Hold a pinion endwise on a motor shaft in a robot's elbow, and keep grease from running down its keyway into the motor. The shaft is 24 mm and ends 2 mm below the pinion's face, with an M10 thread 22 deep. An M10 × 25 screw with a 1.5 mm bonded seal under its head closes the stack. The keyway's corners reach 15.8 mm from the axis, and the roots of the teeth lie at 19.9 mm. It turns at motor speed in grease. We need 40 a year.

The disc has to cover the keyway out to 15.8 mm radius and stay inside the tooth roots at 19.9. A diameter of 34 mm does both: it overlaps the keyway by 1.2 mm and keeps 2.9 mm from the roots. Laid on with sealant, it shuts the keyway, and the bonded seal shuts the screw hole of 11 mm.

It bridges the open end of the pinion's bore, so it should not dish when the screw is tightened. I make it 8 mm thick. The screw then still has 25 − 1.5 − 8 − 2 = 13.5 mm in the shaft, more than its own diameter. C45, laser cut, deburred and blackened, is enough for a plain clamped disc.

The model, in CadQuery:

```python
"""Elbow pinion disc."""

import cadquery as cq

CLEARANCE = {3: 3.4, 4: 4.5, 5: 5.5, 6: 6.6, 8: 9, 10: 11, 12: 13.5, 16: 18.5}

shaft = 24
end_screw = 10


def washer(bore, outside, thick):
    return cq.Workplane("XY").circle(outside / 2).circle(bore / 2).extrude(thick)


result = washer(CLEARANCE[end_screw], shaft + end_screw, 8)
```
